One part must carry the drive of a toy's spinning ring, so that it is built on the bench and dropped in whole. On the ring's axle, x along it from the aircraft's middle, y rearward, z up, it meets: the output gear's 4.8 mm journal, x = 0.5 to 3.4; a 7 x 14 mm motor at (y, z) = (8.95, 3.96), shaft toward -x; 1.5 mm pins for an idler at (10.51, -4.90) and a pawl at (-11.5, -4.0), the latter loaded with 20 N at x = -2.4; a 2.6 mm upright spring at x = -1.7, y = -6.2, standing on z = -12.7; screw bosses at x = 4.6, y = -6 and 15.2, tops at z = -9.4; a 1.4 mm dowel at x = 7.1, y = 15.2; and a fork at y = 0.5, x = 0.9 to 2.2. In reverse the pawl, x = -3.1 to -0.3, catches 2.2 mm stop pins that stand on the gear 6 mm from the axle. It needs stops 15 degrees apart: one under its tail, at z = -4.8, and one for the lower corner of its nose, which swings down from (-2.42, -7.20). A circuit board lies at z = 10.3, and 100,000 are needed yearly.

All gear centres should come from one tool, so this is a single nylon moulding: a 1.1 mm plate with everything growing out of it.

The journal runs in a 5.0 mm bore, 2.1 mm long. The motor is pressed 3.2 mm deep into a 7.1 mm seat, where three ribs on a 6.8 mm circle grip it without bursting the wall. The pins press into blind holes of 1.48 mm, whose floors set their depth. The loaded one bears with about 30 MPa at the mouth of its hole, and a rib 2.2 mm wide ties its boss back toward the journal.

A shelf with a peg holds the spring, and two small faces stop the pawl's tail and nose. The feet are forked for the screws, and the rear fork also takes the dowel. A window behind the spring's peg lets the mould form it without a slide.

CAD program (FreeCAD, mm):

```python
"""Gear frame. Carries motor, idler, pawl and spring, and centres them on the output gear's journal. Its origin is on the axle at the brief's x = 1, and its X, Y and Z are the brief's y, z and x."""

import math
import FreeCAD as App
import Part
from FreeCAD import Vector

AXLE_Z = 29                     # the axle's height; FRAME_FOOT_Z, SPRING_Z and BOARD_Z count from the same zero
WALL = 0.9
RIB = 1.1
DRAFT = 0.8
SLOPE = math.tan(math.radians(DRAFT))
PLAY, SNUG = 0.2, 0.1           # running fit and sliding fit
PRESS = 0.02
CRUSH = 0.2
CRUSH_R = 0.3
SCREW_HOLE_D = 1.6
MOTOR_D = 7
MODULE = 0.4
PINION_TEETH, WHEEL_TEETH, IDLER_TEETH, OUTPUT_TEETH = 9, 36, 10, 48
IDLER_ANGLE, MOTOR_ANGLE = -25, 100
GEAR_X = -6
GEAR_W = 2.5
HUB_PROUD = 0.3
JOURNAL_D = 4.8
FRAME_X, FRAME_T, FRAME_BOSS_L, JOURNAL_BOSS_L, CRADLE_L = 1, 1.1, 4, 2.1, 3.2
FRAME_SCREWS, FRAME_FOOT_Z, FRAME_FOOT_T = ((4.6, -6), (4.6, 15.2)), 19.6, 1.2
DOWEL_OFFSET = 2.5
PIN_D = 1.5
STOP_PIN_D = 2.2
STOP_PIN_R = 6
STOP_ANGLE = 262
PAWL_AT, PAWL_HUB_D, PAWL_TAIL, PAWL_T, PAWL_W, PAWL_SWING = (-11.5, -4), 3.3, 4, 1.6, 2.8, 15
PAWL_HEEL_R = 7.6               # from the axle to the lower end of the face that a stop pin meets
SPRING_D = 2.6
SPRING_Y = -6.2
SPRING_Z = 16.3
SPRING_PEG_L = 1.4
BOARD_Z = 39.3


def polar(radius, angle, centre=(0, 0)):
    return (centre[0] + radius * math.cos(math.radians(angle)), centre[1] + radius * math.sin(math.radians(angle)))


IDLER_AT = polar(MODULE * (OUTPUT_TEETH + IDLER_TEETH) / 2, IDLER_ANGLE)
RING_MOTOR_AT = polar(MODULE * (WHEEL_TEETH + PINION_TEETH) / 2, MOTOR_ANGLE, IDLER_AT)
PAWL_X = GEAR_X + GEAR_W + 0.4
SPRING_X = PAWL_X + PAWL_W / 2
PAWL_FACE = STOP_ANGLE - math.degrees(math.asin(STOP_PIN_D / 2 / STOP_PIN_R))
PAWL_HEEL = polar(PAWL_HEEL_R, PAWL_FACE)


def block(x0, x1, y0, y1, z0, z1, lean=SLOPE):
    """A rib or pad with draft: it has the given outline at z1, and grows toward z0."""
    high, grow = abs(z1 - z0), abs(z1 - z0) * lean
    long, wide = abs(x1 - x0) / 2, abs(y1 - y0) / 2
    body = Part.makeWedge(-long - grow, 0, -wide - grow, -wide, -long,
                          long + grow, high, wide + grow, wide, long)
    body.Placement = App.Placement(Vector((x0 + x1) / 2, (y0 + y1) / 2, z0),
                                   App.Rotation(Vector(1, 0, 0), math.copysign(90, z1 - z0)))
    return body


def post(d, z0, z1, lean=SLOPE):
    """A round boss or pin with draft: diameter d at z1, growing toward z0."""
    (low, low_r), (high, high_r) = sorted([(z0, d / 2 + abs(z1 - z0) * lean), (z1, d / 2)])
    if lean == 0:
        return Part.makeCylinder(d / 2, high - low, Vector(0, 0, low))
    return Part.makeCone(low_r, high_r, high - low, Vector(0, 0, low))


def mouth(d, z, way=1, size=0.25):
    """The lead-in chamfer of a hole whose face at z looks up (1) or down (-1)."""
    return post(d - 0.1, z, z - way * (size + 0.05), 1)


def arch_slot(width, z0, z1, x0, x1):
    """A slot that is open at z0 and ends in a half round at z1, from x0 to x1."""
    way = math.copysign(1, z1 - z0)
    spring_z, wide = z1 - way * width / 2, width / 2 + abs(z1 - z0) * SLOPE
    left, right = Vector(x0, -width / 2, spring_z), Vector(x0, width / 2, spring_z)
    sides = Part.makePolygon([left, Vector(x0, -wide, z0), Vector(x0, wide, z0), right])
    arch = Part.Arc(right, Vector(x0, 0, z1), left).toShape()
    return Part.Face(Part.Wire(sides.Edges + [arch])).extrude(Vector(x1 - x0, 0, 0))


def crush_ribs(d, z0, z1, count=3, turn=0, way=1):
    """Ribs with their crests on the diameter d, in a bore (1) or on a spigot (-1). They are pointed at z0 and z1.
    They yield where a plain fit would burst its wall or come out loose."""
    lead = math.copysign(0.5, z1 - z0)
    lean = (CRUSH_R - 0.08) / abs(lead)
    rib = post(2 * CRUSH_R, z0 + lead, z1 - lead, 0).multiFuse([
        post(2 * 0.08, z0 + lead, z0, lean),
        post(2 * 0.08, z1 - lead, z1, lean)])
    return Part.makeCompound([rib.translated(Vector(*polar(d / 2 + way * CRUSH_R, turn + i * 360 / count), 0))
                              for i in range(count)])


def ribbed_bore(d, crush, z0, z1):
    """A seat with three crush ribs, which a shaft of diameter d enters at z1."""
    way = math.copysign(1, z1 - z0)
    bore = post(d + SNUG, z0, z1, 0).fuse(mouth(d + SNUG, z1, way, 0.15))
    return bore.cut(crush_ribs(d - crush, z0 - way, z1 - way * 0.25))


def peg_window(z0, z1):
    """The opening in the gear frame's plate behind the spring's peg."""
    seat = SPRING_Z - AXLE_Z
    return block(SPRING_Y - 1, SPRING_Y + 1, seat, seat + SPRING_PEG_L + 0.3, z0, z1, 0)


foot, front, rear = FRAME_FOOT_Z - AXLE_Z, PAWL_AT[0] - PAWL_TAIL - 0.2, FRAME_SCREWS[1][1] + 2.2
stop, top, (motor_y, motor_z) = PAWL_AT[1] - PAWL_T / 2, BOARD_Z - AXLE_Z - PLAY, RING_MOTOR_AT
seat, heel = SPRING_Z - AXLE_Z, (PAWL_HEEL[0] - PAWL_AT[0], PAWL_HEEL[1] - PAWL_AT[1])
dip_y, dip_z = polar(math.hypot(*heel), math.degrees(math.atan2(heel[1], heel[0])) - PAWL_SWING, PAWL_AT)
idler_at, pawl_at, motor_at = [Vector(y, z, 0) for y, z in (IDLER_AT, PAWL_AT, RING_MOTOR_AT)]

outline = [(front, stop - 2.1), (SPRING_Y - 2.4, foot - 0.2), (SPRING_Y - 2, seat - RIB), (SPRING_Y + 2, seat - RIB),
           (dip_y + 1.8, foot - 0.2), (rear, foot - 0.2), (rear, foot + 2), (motor_y + 4, motor_z), (motor_y + 1.2, top),
           (motor_y - 1.2, top), (-1.5, 2.9), (PAWL_AT[0] - 1, PAWL_AT[1] + 2), (front, stop + 0.5)]
plate = Part.Face(Part.makePolygon([Vector(y, z, 0) for y, z in outline + outline[:1]]))
frame = plate.extrude(Vector(0, 0, FRAME_T))

slot_r = 3.6 / 2
slot_l = 8 / 2 - slot_r
slot = Part.Wire([
    Part.LineSegment(Vector(-slot_l, -slot_r, 0), Vector(slot_l, -slot_r, 0)).toShape(),
    Part.Arc(Vector(slot_l, -slot_r, 0), Vector(slot_l + slot_r, 0, 0), Vector(slot_l, slot_r, 0)).toShape(),
    Part.LineSegment(Vector(slot_l, slot_r, 0), Vector(-slot_l, slot_r, 0)).toShape(),
    Part.Arc(Vector(-slot_l, slot_r, 0), Vector(-slot_l - slot_r, 0, 0), Vector(-slot_l, -slot_r, 0)).toShape()])
frame = frame.cut(Part.Face(slot).extrude(Vector(0, 0, FRAME_T)).translated(Vector(3.6, -6, 0)))

frame = frame.fuse(post(JOURNAL_D + PLAY + 2 * RIB, 0, JOURNAL_BOSS_L))
frame = frame.fuse(post(MOTOR_D + SNUG + 2 * RIB, 0, FRAME_T + CRADLE_L).translated(motor_at))
for at in (idler_at, pawl_at):
    frame = frame.fuse(post(PIN_D + 2 * RIB, 0, FRAME_BOSS_L + WALL).translated(at))
frame = frame.fuse(post(PAWL_HUB_D, 0, -HUB_PROUD).translated(idler_at))

# Rib that carries the pawl's load back to the journal
rib = block(JOURNAL_D / 2 + 0.6, math.hypot(*PAWL_AT) - 1.2, -RIB, RIB, 0.5, JOURNAL_BOSS_L)
frame = frame.fuse(rib.rotated(Vector(0, 0, 0), Vector(0, 0, 1), math.degrees(math.atan2(PAWL_AT[1], PAWL_AT[0]))))

# Shelf and peg for the spring
frame = frame.fuse(block(SPRING_Y - 1.5, SPRING_Y + 1.5, seat - RIB + 0.1, seat,
                         0, SPRING_X - FRAME_X - SPRING_D / 2 - 0.1, 0))
peg = post(1.3, 0, SPRING_PEG_L, 0.15).rotated(Vector(0, 0, 0), Vector(1, 0, 0), -90)
frame = frame.fuse(peg.translated(Vector(SPRING_Y, seat, SPRING_X - FRAME_X)))
frame = frame.cut(peg_window(0, FRAME_T))

# Faces that stop the pawl's nose and its tail
frame = frame.fuse(block(dip_y - 0.5, dip_y + 0.7, dip_z - 1, dip_z - 0.04, 0, PAWL_X - FRAME_X))
frame = frame.fuse(block(front + 0.06, PAWL_AT[0] - PAWL_HUB_D / 2 - 0.5, stop - 1.85, stop - 0.04, 0, PAWL_X - FRAME_X))

# Forked feet; the rear one also takes the chassis's dowel
for (x, y), past in zip(FRAME_SCREWS, (1.5, DOWEL_OFFSET + 0.7)):
    frame = frame.fuse(block(y - 1.95, y + 1.95, foot + 0.03, foot + FRAME_FOOT_T - 0.03, 0, x - FRAME_X + past))
    fork = arch_slot(SCREW_HOLE_D, x + past, x - FRAME_X - SCREW_HOLE_D / 2, -1, FRAME_FOOT_T + 1)
    frame = frame.cut(fork.rotated(Vector(0, 0, 0), Vector(0, 0, 1), 90).translated(Vector(y, foot, 0)))
frame = frame.removeSplitter()

# Bores; the pins stop on the floors of theirs, which leaves idler and pawl their end play
frame = frame.cut(Part.makeCylinder((JOURNAL_D + PLAY) / 2, JOURNAL_BOSS_L + 2, Vector(0, 0, -1)))
frame = frame.cut(mouth(JOURNAL_D + PLAY, 0, -1, 0.15))
for at, face in ((idler_at, -HUB_PROUD), (pawl_at, 0)):
    frame = frame.cut(post(PIN_D - PRESS, face, FRAME_BOSS_L, 0).translated(at))
    frame = frame.cut(mouth(PIN_D, face, -1).translated(at))
frame = frame.cut(post(MOTOR_D - 2, FRAME_T, 0, 0.1).translated(motor_at))
frame = frame.cut(ribbed_bore(MOTOR_D, CRUSH, FRAME_T, FRAME_T + CRADLE_L).translated(motor_at))

result = frame.removeSplitter()
Part.show(result)
```
